After winding, each of a stator's 24 slots has to be closed, so that no wire touches the iron at the mouth or springs out toward the rotor.

Requirements, with radii from the motor's axis:
- The mouth is 1.8 mm wide; the tooth tips beside it end at 25 mm radius.
- The slot is already lined with 0.18 mm insulation up to the tips, and 3.4 mm is free between its legs there. The lining is 86 mm long.
- The path from wire to iron round any joint in the insulation must be at least 2 mm.
- It goes in endways, past wire that already fills the slot.
- 400 V, 130 °C at most, then varnish.
- 300 motors a year, so 7,200 pieces.

A flat strip would close the mouth but leave a butt joint at each side, with no creepage path. So I fold the wedge into a shallow U. Its base lies on the tooth tips and its legs run 2.5 mm outward along the inside of the lining, which beats the 2 mm asked.

Aramid paper stands the heat and bonds with the varnish. At 0.25 mm it is thicker than the lining, because it is pushed in endways along the wire and must not buckle. The base is 3.4 mm wide over the legs and bridges the 1.8 mm mouth. The folds have a 0.3 mm inside radius, which hot folding can hold without cracking the paper.

The length is 86 mm, the same as the lining, so the joint is covered to its very ends.

The model, in FreeCAD:

```python
"""Slot wedge."""

from math import cos, radians, tan

import FreeCAD as App
import Part
from FreeCAD import Vector

CORE_L = 80
SLOTS = 24
TOOTH_W = 2.8
SLOT_IN = 25
LINER_T, LINER_CUFF = 0.18, 3
WEDGE_T, WEDGE_R, WEDGE_LAP = 0.25, 0.3, 2.5  # a U that laps the inside of the liner


def gap_corners(count, tooth, start, end):
    """The gap between two of `count` parallel-sided teeth or fins, from the radius `start` to `end`."""
    lean = radians(180 / count)
    flank = [(x, x * tan(lean) - tooth / 2 / cos(lean)) for x in (start, end)]
    return [(x, -y) for x, y in flank] + flank[::-1]


LINER_L = CORE_L + 2 * LINER_CUFF


def slot(start, inset, top_radius):
    """A stator slot from the radius `start` to the end of the lap, `inset` from the iron."""
    corners = gap_corners(SLOTS, TOOTH_W + 2 * inset, start, SLOT_IN + WEDGE_LAP)
    points = [Vector(x, y, 0) for x, y in corners]
    room = Part.Face(Part.makePolygon(points + points[:1])).extrude(Vector(0, 0, LINER_L))
    top_edges = [
        e for e in room.Edges
        if abs(e.CenterOfMass.x - start) < 0.001 and abs(e.CenterOfMass.z - LINER_L / 2) < 0.001
    ]
    return room.makeFillet(top_radius, top_edges)


wedge = slot(SLOT_IN, LINER_T, WEDGE_R + WEDGE_T)
wedge = wedge.cut(slot(SLOT_IN + WEDGE_T, LINER_T + WEDGE_T, WEDGE_R))

result = wedge
Part.show(result)
```
